A 124 g toy quadcopter lands on four of these, 1,200,000 a year, on floors and short grass, in frost as well. Under each diagonal arm is a flat face of 17.5 x 10.4 mm, centred 46 mm from the craft's middle and 56.5 mm above the ground, with a 1.1 mm pilot for a 1.4 mm screw at 42.3 mm and an open well 3.4 mm across at 48.5 mm. The camera hangs to 30 mm below that face at the craft's middle, the stance should be wide enough not to tip on a rough landing, and each must take 5 N sideways at the ground and be changed by a parent with one screwdriver.

To widen the stance, the leg curves outward from the arm to a foot 84 mm from the craft's middle, so that the feet stand on a square of about 119 mm.

It is a channel open toward the craft, moulded in an impact copolymer of polypropylene that gives in a hard landing and doesn't shatter in frost. The rounded back is 7 mm wide, and the flanks flare by 6 degrees, so the core pulls out upright without a slide. Bending grows toward the arm, so the channel deepens that way and its wall grows from 0.72 mm at the foot to 0.9 mm at the root.

A plate 1.8 mm thick lies on the arm's face. One screw holds it, and a 3.1 mm peg in the open well keeps it from turning. The rounded foot, about 12 mm wide, spreads the load on grass. I estimate that the leg gives from about 7 N sideways; that needs a test.

The part in build123d (millimetres):

```python
"""Leg."""

import functools
import math
from build123d import *

CLEAR_D = 1.6
ROOT_SCREW, LEG_SCREW = (48.5, 0), (42.3, 0)
PLINTH_Z = 56.5
LEG_BACK = ((0, 87.2), (8, 85.2), (19, 81.6), (33, 74.9), (42, 68.3), (50, 61), (PLINTH_Z, 54))
LEG_EDGE = ((-1, 79.8), (8, 77.8), (19, 73.6), (33, 65.3), (42, 56.5), (49, 47), (PLINTH_Z + 1, 37.5))
LEG_W, LEG_FLARE, LEG_WALL, LEG_PLATE, LEG_PEG = 7, 6, 0.9, 1.8, (3.1, 2.5)
LEG_THIN = 0.8  # the wall at the foot, where a knock bends the leg least, as a share of that at the root
FOOT_R, FOOT_D, FOOT_H = 84, 12, 4.6
LOW = (Align.CENTER, Align.CENTER, Align.MIN)


def pin(d, z0, z1, draft=0, mode=Mode.ADD):
    """A round boss or hole along z, d across at z0, that widens toward z1 by its draft."""
    far = d + 2 * abs(z1 - z0) * math.tan(math.radians(draft))
    with Locations((0, 0, min(z0, z1))):
        if draft:
            Cone(*((d / 2, far / 2) if z1 > z0 else (far / 2, d / 2)), abs(z1 - z0), align=LOW, mode=mode)
        else:
            Cylinder(d / 2, abs(z1 - z0), align=LOW, mode=mode)


def leg_body(wall, z0, z1):
    """The leg's rounded back, carried along its curve, with flanks that flare toward the craft; drawn in by a wall that thins toward the foot."""
    back = Edge.make_spline([Vector(r, 0, z) for z, r in LEG_BACK])
    rows = []
    for k in range(12):
        z, inset = z0 + (z1 - z0) * k / 11, wall * (LEG_THIN + (1 - LEG_THIN) * k / 11)
        place = min((j / 400 for j in range(401)), key=lambda j: abs((back @ j).Z - z))
        p, way = back @ place, back % place
        r, half, depth = p.X + (z - p.Z) * way.X / way.Z - inset / way.Z, LEG_W / 2 - inset, 22
        flare = Vector(-1, math.tan(math.radians(LEG_FLARE)))
        shoulders = [Vector(p.X + (z - p.Z) * way.X / way.Z - 2.6 - inset * (1 / way.Z - 1), side * half, z) for side in (1, -1)]
        ends = [q + Vector(flare.X, side * flare.Y) * depth for q, side in zip(shoulders, (1, -1))]
        nose = Edge.make_spline([shoulders[0], (r, 0, z), shoulders[1]], [-flare, Vector(flare.X, -flare.Y)])
        rows.append(Wire([Edge.make_line(ends[0], shoulders[0]), nose, Edge.make_line(shoulders[1], ends[1]), Edge.make_line(ends[1], ends[0])]))
    return Solid.make_loft(rows)


def leg_inboard(shift=0):
    """All that lies on the craft's side of the leg's free edges."""
    with BuildPart() as inboard:
        with BuildSketch(Plane.XZ):
            with BuildLine():
                edge = Spline(*[(r + shift, z) for z, r in LEG_EDGE])
                Polyline(edge @ 1, (0, (edge @ 1).Y), (0, (edge @ 0).Y), edge @ 0)
            make_face()
        extrude(amount=3 * FOOT_D, both=True)
    return inboard.part


@functools.cache
def make_leg():  # in the arm's frame; open toward the craft
    with BuildPart() as foot:
        with BuildSketch(Plane.XZ.shift_origin((FOOT_R, 0, 0))) as half:
            Polygon((0, 0), (FOOT_D / 2 - 0.5, 0), (FOOT_D / 2 + 0.3, FOOT_H / 2), (2.6, FOOT_H + 2), (0, FOOT_H + 2), align=None)
            fillet(half.vertices().sort_by(Axis.X)[-2:], 1.5)
        revolve(axis=Axis((FOOT_R, 0, 0), (0, 0, 1)))
    with BuildPart() as leg:
        add([leg_body(0, 2, PLINTH_Z), foot.part])
        add([leg_inboard(), leg_body(LEG_WALL, -0.5, PLINTH_Z - LEG_PLATE)], mode=Mode.SUBTRACT)
        with Locations(ROOT_SCREW):
            pin(LEG_PEG[0], PLINTH_Z, PLINTH_Z + LEG_PEG[1], -1)
        with Locations(LEG_SCREW):
            pin(CLEAR_D, PLINTH_Z - 2, PLINTH_Z, mode=Mode.SUBTRACT)
    return leg.part


result = make_leg()
```
